Design the chassis of a pool robot, 30,000 a year. Datum: mid-robot on the pool floor; x along the rollers, y forward, z up, in mm.

- Rollers: 96 across, at y ±147, z 48. Their end bushes, 37 outside, sit at x ±175 to ±184.5.
- Drive pulley sleeves: bore 19.3, y 0, z 64, x ±184.5 to ±203, with a 13.2 link turning inside.
- Belt guide sleeves: 11.2 hexagon sockets, y ±36.5, z 59.5, from x ±187.5.
- Motor box: four 9 mm feet at (±90, ±12, 20).
- Baskets: y 57 to 88 at the foot, z 24, and out to 142 at the top; inlets 134 x 14 at y ±73.
- Handle: M6 shoulder screws, y 0, z 171, seated at x ±191.8, in threaded inserts 9 across and 12 long.
- Cable plug: 20.4 across, z 101, +x side.
- Upper shell: rests on the rim at z 190; two 3.5 mm screws a side, y ±27, z 177, seated at x ±191.8.
- Side panels: four 3.5 mm screws each, from inside the tub, y ±85, z 108 and 136, seated at x ±181.5.
- Side covers: two 4.2 mm screws each, y ±97, z 46, seated at x ±196; 10.2 mm sockets take the tips of the belt guides' posts.
- Drain flaps: rubber, 42 across and 0.8 thick, under the floor.

Loads: 200 N lifting at the handle, 200 N sideways from the cable, 200 N belt pull at x ±197. Flooded with chlorinated water; must drain within 30 s when lifted.

One piece has to hold rollers, belts, motor box and handle in line, so I make it a tub with 3 mm walls, injection moulded in ABS. The core forms the tub, and a slide on each side forms the posts and bosses.

The tub is narrow below, 184 mm long at the floor, and slopes out above the rollers to 308 mm at the rim. The slope clears the brushes by about 4.5 mm and gives the baskets their room. The side walls run on past the tub as ears for the roller bushes.

Each drive post is hollow for the link. With 200 N acting 12.5 mm from its shoulder, the stress is 2500 / 474 = 5.3 MPa. Ribs inside the wall back it up.

The inlets rise to z 24 to meet the baskets, and ribs guide each basket at both ends. Two 32 mm drains with crossed bars lie at x ±152, each with a spigot for a rubber flap.

CAD program (CadQuery, mm):

```python
"""Chassis."""

import math
import cadquery as cq


class Screw:
    def __init__(self, d, length, pilot, clear, boss, head, height):
        self.d, self.length, self.pilot, self.clear = d, length, pilot, clear
        self.boss, self.head, self.height = boss, head, height


WIDTH = 430
LENGTH = 390
WALL = 2.5  # usual wall
GAP = 0.3  # play between mouldings
DRAFT = 1  # degrees
SEAT_DRAFT = 0.6  # in holes and on spigots
SIDES = (1, -1)
SMALL = Screw(2.9, 9.5, 2.3, 3.3, 6.5, 5.5, 2.4)  # thread-forming, stainless
MEDIUM = Screw(3.5, 13, 2.8, 4, 8, 6.6, 2.9)
LARGE = Screw(4.2, 16, 3.4, 4.6, 9.5, 8, 3.5)
SEAT_X = 191.8  # where the shell lies on the chassis
SHELL_SCREW_Z = 177
SHELL_SCREWS = [(s * 27, SHELL_SCREW_Z) for s in SIDES]
PANEL_SEAT, PANEL_SCREWS = 181.5, [(s * 85, z) for s in SIDES for z in (108, 136)]
COVER_X1 = WIDTH / 2
COVER_SEAT = 196
COVER_SCREWS = [(s * 97, 46) for s in SIDES]
PIVOT_Z = 171
ROLLER_R = 48
AXLE_Y = LENGTH / 2 - ROLLER_R
AXLES = [(s * AXLE_Y, ROLLER_R) for s in SIDES]
BUSH_R = 18.5
EAR_X0, EAR_X1 = 175.2, 184.5
BELT_X0 = 189
BELT_W = 16
DRIVE_Z = 64
DRIVE_POST_D = 19.4
DRIVE_POST_X = 203
LINK_BORE = 14.6
GUIDE_X0, GUIDE_X1 = BELT_X0 - 1.2, BELT_X0 + BELT_W + 2.3
POST_Y, POST_Z, POST_FLATS, POST_D = 36.5, 59.5, 11, 10  # a hexagon, and its round tip
POSTS = [(s * POST_Y, POST_Z) for s in SIDES]
FLOOR_Z, DECK_Z, CHASSIS_WALL = 14, 190, 3
TUB_X, TUB_DRAFT = 178.6, 0.7
TUB = [(FLOOR_Z, 92, 8), (68, 93, 8), (129, 153.2, 38), (DECK_Z, 154, 38)]  # z, half length, corner radius
INLET_X, INLET_Y0, INLET_Y1 = 65, 66, 80
DRAIN_X, DRAIN_D = 152, 32
SPIGOT_D, SPIGOT_Z = 6, FLOOR_Z - 0.65  # the washer is screwed onto it, and squeezes the flap by a fifth
CABLE_Z = 101
PLUG_HOLE = 21
BASKET_Z0 = 24
BASKET_Z1 = 200
BASKET = [(57, BASKET_Z0), (87.6, BASKET_Z0), (88.4, 71), (139, 123), (140.3, BASKET_Z1), (54, BASKET_Z1)]
ROD_CLIP_X = 143.4  # just outside the basket's foot
FOOT_Z = 20
BOX_Z0 = 22
BOX_FEET = [(sx * 90, sy * 12) for sx in SIDES for sy in SIDES]


def lean(length, draft=DRAFT):
    return abs(length) * math.tan(math.radians(draft))


def section(x, y, r, at):
    """A rounded rectangle, given by its half sizes."""
    return cq.Sketch().rect(2 * x, 2 * y).vertices().fillet(r).moved(cq.Location(cq.Vector(*at)))


def rib(plane, u0, u1, v0, v1, start, end, draft=DRAFT):
    """A rectangular rib that narrows by the draft toward its end."""
    inset = lean(end - start, draft)
    return (
        cq.Workplane(plane)
        .workplane(offset=start)
        .center((u0 + u1) / 2, (v0 + v1) / 2)
        .rect(u1 - u0, v1 - v0)
        .workplane(offset=end - start)
        .rect(u1 - u0 - 2 * inset, v1 - v0 - 2 * inset)
        .loft(ruled=True)
        .val()
    )


def hexagon(across_flats, at, start, end, draft):
    """A hexagonal post along x."""
    return (
        cq.Workplane("YZ")
        .workplane(offset=start)
        .center(*at)
        .polygon(6, 2 * across_flats / math.sqrt(3))
        .workplane(offset=end - start)
        .polygon(6, 2 * (across_flats - 2 * lean(end - start, draft)) / math.sqrt(3))
        .loft(ruled=True)
        .val()
    )


def peg(plane, at, d, start, end, draft=0):
    """A round boss or hole square to the plane, d across at its start."""
    base, length = cq.Plane.named(plane), abs(end - start)
    origin, way = base.toWorldCoords((at[0], at[1], start)), base.zDir * (end - start)
    if draft:
        return cq.Solid.makeCone(d / 2, d / 2 - lean(length, draft) * math.copysign(1, draft) if draft > 0 else d / 2 + lean(length, -draft), length, origin, way)
    return cq.Solid.makeCylinder(d / 2, length, origin, way)


def pilot(plane, at, screw, mouth, end):
    """A cored hole for a thread-forming screw; it has its nominal size half way down."""
    return peg(plane, at, screw.pilot + lean(end - mouth, SEAT_DRAFT), mouth, end, SEAT_DRAFT)


def across(*solids):
    return [*solids, *(s.mirror("YZ") for s in solids)]


def both_ends(*solids):
    return [*solids, *(s.mirror("XZ") for s in solids)]


def group(*solids):
    return cq.Workplane().newObject(solids)


def side_wall(z):
    return TUB_X + lean(z - FLOOR_Z, TUB_DRAFT)


def tub(inset=0):
    heights = [z + rise * inset for (z, _, _), rise in zip(TUB, (1, 0.4, 0.4, 0.4))]
    sections = [section(side_wall(z) - inset, y - inset, r - inset, (0, 0, z)) for z, (_, y, r) in zip(heights, TUB)]
    return cq.Workplane().placeSketch(*sections).loft(ruled=True)


def inlet(start, draft, margin):
    """A block round one inlet, up to the basket."""
    end_margin = margin - lean(BASKET_Z0 - start, draft)
    sections = [
        section(INLET_X + m, (INLET_Y1 - INLET_Y0) / 2 + m, 3 + m, (0, (INLET_Y0 + INLET_Y1) / 2, z))
        for z, m in ((start, margin), (BASKET_Z0, end_margin))
    ]
    return cq.Workplane().placeSketch(*sections).loft(ruled=True).val()


def ear_inside(z):
    return EAR_X0 + 1 - lean(z - FLOOR_Z, TUB_DRAFT)


def chassis_side_holes():
    """The holes through one side wall."""
    inside = TUB_X - CHASSIS_WALL - 0.5
    return [
        peg("YZ", (0, DRIVE_Z), LINK_BORE, inside, DRIVE_POST_X, -SEAT_DRAFT),
        peg("YZ", (0, PIVOT_Z), 6.5, inside, SEAT_X),
        peg("YZ", (0, PIVOT_Z), 8.9, SEAT_X - 12, SEAT_X),
        *(peg("YZ", at, MEDIUM.clear, inside, PANEL_SEAT) for at in PANEL_SCREWS),
    ]


def chassis_ear():
    """The side wall runs on past the tub to carry one end of a roller."""
    profile = [(80, ROLLER_R - 26), (AXLE_Y + 26, ROLLER_R - 26), (AXLE_Y + 26, ROLLER_R + 23), (80, 92)]
    slab = [(ear_inside(FLOOR_Z), FLOOR_Z), (side_wall(FLOOR_Z), FLOOR_Z), (side_wall(100), 100), (ear_inside(100), 100)]
    return (
        cq.Workplane("YZ", origin=(170, 0, 0))
        .polyline(profile)
        .close()
        .extrude(15)
        .edges("|X and >Y")
        .fillet(24)
        .intersect(cq.Workplane("XZ").polyline(slab).close().extrude(-200))
        .val()
    )


def chassis_bosses():
    """What stands out from one side wall, and the holes that are cored in it."""
    root, floor, shoulder = TUB_X - 0.3, TUB_X + 1.5, GUIDE_X0 - GAP
    bosses = [
        peg("YZ", (0, PIVOT_Z), 16, root, SEAT_X, DRAFT),
        peg("YZ", (0, DRIVE_Z), DRIVE_POST_D + 2.6, root, EAR_X1, DRAFT),
        peg("YZ", (0, DRIVE_Z), DRIVE_POST_D, EAR_X1, DRIVE_POST_X, SEAT_DRAFT),
    ]
    holes = []
    ribs = [
        ((-1.2, 1.2, 140, DECK_Z - 2), 188),
        ((-SHELL_SCREWS[0][0], SHELL_SCREWS[0][0], SHELL_SCREW_Z - 3, SHELL_SCREW_Z - 0.6), 188),
        ((-POST_Y - 20, POST_Y + 20, POST_Z - 1.2, POST_Z + 1.2), EAR_X1 - GAP),
        ((-1.2, 1.2, 30, DRIVE_Z + 20), EAR_X1 - GAP),
    ]
    ribs += [((at - 1.2, at + 1.2, 30, z + 16), shoulder - 0.2) for at, z in POSTS]
    bosses += [rib("YZ", *sides, root, top) for sides, top in ribs]
    for at in AXLES:  # seats of the ear bushes
        bosses.append(peg("YZ", at, 2 * BUSH_R + 6, root, EAR_X1, DRAFT))
        holes.append(peg("YZ", at, 2 * BUSH_R, EAR_X1, 170, SEAT_DRAFT))
    for at in POSTS:  # hollow posts for the guide wheels
        bosses += [
            peg("YZ", at, POST_D + 4, root, shoulder, DRAFT),
            hexagon(POST_FLATS, at, shoulder, GUIDE_X1 + 1.5, 0.55),
            peg("YZ", at, POST_D, GUIDE_X1, COVER_X1 - WALL - 0.5, 0.55),
        ]
        holes.append(peg("YZ", at, 6.4, COVER_X1, TUB_X + 2, 0.55))
    for at in COVER_SCREWS:
        bosses.append(peg("YZ", at, LARGE.boss + 0.6, root, COVER_SEAT, DRAFT))
        holes.append(pilot("YZ", at, LARGE, COVER_SEAT, floor))
    for at in SHELL_SCREWS:
        bosses.append(peg("YZ", at, MEDIUM.boss + 0.5, root, SEAT_X, DRAFT))
        holes.append(pilot("YZ", at, MEDIUM, SEAT_X, floor))
    bosses += [peg("YZ", at, MEDIUM.boss + 1, root, PANEL_SEAT) for at in PANEL_SCREWS]
    return bosses, holes


def basket_guides():
    """Ribs for one end of a basket: against the end itself, on both sides and under it."""
    root, y0, y1 = FLOOR_Z + CHASSIS_WALL - 1, BASKET[0][0], BASKET[1][0]
    return [
        rib("XY", ROD_CLIP_X - 0.1, 177, 70.8, 73.2, root, 48, 0.8),
        rib("XY", 108.8, 111.2, 44, y0 - 0.2, root, 45, 0.8),
        rib("XY", 108.8, 111.2, y1 + GAP, y1 + 3.5, root, 45),
        rib("XY", 128.8, 131.2, y0, y1 + 3, root, BASKET_Z0),
    ]


def drain_ports():
    """Four openings round a drain flap's screw."""
    ports = (
        cq.Sketch()
        .circle(DRAIN_D / 2)
        .circle(5.5, mode="s")
        .rect(DRAIN_D, 3, mode="s")
        .rect(3, DRAIN_D, mode="s")
    )
    return cq.Workplane("XY", origin=(DRAIN_X, 0, FLOOR_Z)).placeSketch(ports).extrude(CHASSIS_WALL).solids().vals()


floor = FLOOR_Z + CHASSIS_WALL
bosses, holes = chassis_bosses()
cable_hole = peg("YZ", (0, CABLE_Z), PLUG_HOLE, TUB_X - CHASSIS_WALL - 0.5, PANEL_SEAT)  # on one side only

chassis = (
    tub()
    .union(group(*across(*both_ends(chassis_ear()), *bosses)))
    .cut(tub(CHASSIS_WALL))
    .cut(group(*across(*holes, *chassis_side_holes()), cable_hole))
)

# the inlets rise to the baskets, which stand between guides
chassis = chassis.union(group(*both_ends(inlet(floor - 1, DRAFT, WALL), *across(*basket_guides()))))
chassis = chassis.cut(group(*both_ends(inlet(FLOOR_Z, 3, 0.6))))

# ribs behind each drive pulley's post
chassis = chassis.union(
    group(*across(*both_ends(rib("XY", 169, TUB_X - 0.6, 9.5, 12.4, floor - 1, DRIVE_Z + 20, 0.55))))
)

# sockets for the feet of the motor box, screwed from below
chassis = (
    chassis.union(group(*(peg("XY", at, 15, floor - 1, BOX_Z0 - GAP, DRAFT) for at in BOX_FEET)))
    .cut(
        group(
            *(peg("XY", at, 9.3, FOOT_Z, BOX_Z0, -5) for at in BOX_FEET),
            *(peg("XY", at, 9, FLOOR_Z, floor, 3) for at in BOX_FEET),
        )
    )
    .cut(group(*(peg("XY", at, MEDIUM.clear, FLOOR_Z, BOX_Z0) for at in BOX_FEET)))
)

# drains, which open when the robot is lifted out
chassis = (
    chassis.union(group(*across(peg("XY", (DRAIN_X, 0), SMALL.boss + 0.5, floor - 1, floor + 6, DRAFT))))
    .union(
        group(
            *across(peg("XY", (DRAIN_X, 0), SPIGOT_D, FLOOR_Z, SPIGOT_Z)),
            peg("XY", (0, 0), 9, FLOOR_Z, SPIGOT_Z, 30),  # and a pad for the sprue
        )
    )
    .cut(group(*across(*drain_ports(), peg("XY", (DRAIN_X, 0), SMALL.pilot, SPIGOT_Z, floor + 6))))
)

result = chassis
```
